- Mounts a 50 W servo motor in a robot joint and lets the fitter tension its belt. Two joints use it, so 1,600 are needed a year.
- Datum: motor axis, x toward the driven pulley; mm.
- Motor: 40 mm square, pilot Ø30 × 2, two M4 clearance holes on a 46 mm circle at 45° and 225°, through lugs 4 mm thick. Its screws go in from the motor's side.
- Fixed points: M4 threads at (27, ±26) and (−28, 0), all on one plane.
- The belt's middle runs 9 mm ahead of the motor's face and is 6 mm wide.
- Travel for tensioning: 3 mm along x.
- Belt pull 60 N, motor torque up to 0.5 N m. Indoors.

The plate must slide 3 mm and then stay put. Three slots along x do that, each 4.5 mm wide, and their spread keeps the pulley square to its belt. Clamped with only 1 kN each, the three screws hold 3 × 1,000 × 0.15 = 450 N by friction, against 60 N of belt.

It is laser-cut from S235, tapped and zinc plated. Steel of 4 mm gives the two motor screws nearly six turns of thread, so no nuts are needed on the belt's side. The belt's edge is at 6 mm, which leaves 2 mm above the plate.

The 30.3 mm hole centres the motor's pilot. The outline tapers to the single slot at the back and is cut in between the two front slots.

The part in FreeCAD (millimetres):

```python
"""Motor plate."""

from math import cos, radians, sin, tan
import FreeCAD as App
import Part
from FreeCAD import Vector


def polar(radius, angle, centre=(0, 0)):
    return centre[0] + radius * cos(radians(angle)), centre[1] + radius * sin(radians(angle))


def bolt_circle(diameter, count, start=0, centre=(0, 0)):
    return [polar(diameter / 2, start + 360 * k / count, centre) for k in range(count)]


CLEAR = {3: 3.4, 4: 4.5, 5: 5.5, 8: 9}
PILOT_D = 30
SCREW_M = 4
SCREWS = bolt_circle(46, 2, 45)
PLATE_T = 4
TENSION = 3
PLATE_SLOTS = [(27, -26), (27, 26), (-28, 0)]


def outline(*corners):
    """A polygon through corners (u, v, radius)."""
    points = [Vector(u, v, 0) for u, v, radius in corners]
    arcs = []
    for k, (u, v, radius) in enumerate(corners):
        corner = points[k]
        back = (points[k - 1] - corner).normalize()
        ahead = (points[(k + 1) % len(points)] - corner).normalize()
        half = back.getAngle(ahead) / 2
        inward = (back + ahead).normalize()
        arcs.append((corner + back * (radius / tan(half)),
                     corner + inward * (radius / sin(half) - radius),
                     corner + ahead * (radius / tan(half))))
    edges = []
    for k, arc in enumerate(arcs):
        edges.append(Part.LineSegment(arcs[k - 1][2], arc[0]).toShape())
        edges.append(Part.Arc(*arc).toShape())
    return Part.Face(Part.Wire(edges))


def slot(x, y, length, width, z, height):
    """A slot along x; length is from centre to centre."""
    a, r = length / 2, width / 2
    wire = Part.Wire([
        Part.LineSegment(Vector(x - a, y - r, z), Vector(x + a, y - r, z)).toShape(),
        Part.Arc(Vector(x + a, y - r, z), Vector(x + a + r, y, z), Vector(x + a, y + r, z)).toShape(),
        Part.LineSegment(Vector(x + a, y + r, z), Vector(x - a, y + r, z)).toShape(),
        Part.Arc(Vector(x - a, y + r, z), Vector(x - a - r, y, z), Vector(x - a, y - r, z)).toShape(),
    ])
    return Part.Face(wire).extrude(Vector(0, 0, height))


rim = outline((-37, -7, 3), (-19, -23, 3), (19, -33, 3), (36, -33, 4), (36, -19, 3), (23, -12, 4), (23, 12, 4), (36, 19, 3), (36, 33, 4), (19, 33, 3), (-19, 23, 3), (-37, 7, 3))
blank = rim.extrude(Vector(0, 0, PLATE_T))

pilot = Part.makeCylinder(PILOT_D / 2 + 0.15, PLATE_T + 2, Vector(0, 0, -1))
slots = [slot(x, y, TENSION, CLEAR[SCREW_M], -1, PLATE_T + 2) for x, y in PLATE_SLOTS]
# Motor screws, tapped through the plate
screw_holes = [Part.makeCylinder(SCREW_M / 2, PLATE_T + 2, Vector(x, y, -1)) for x, y in SCREWS]

result = blank.cut([pilot] + slots + screw_holes)
Part.show(result)
```
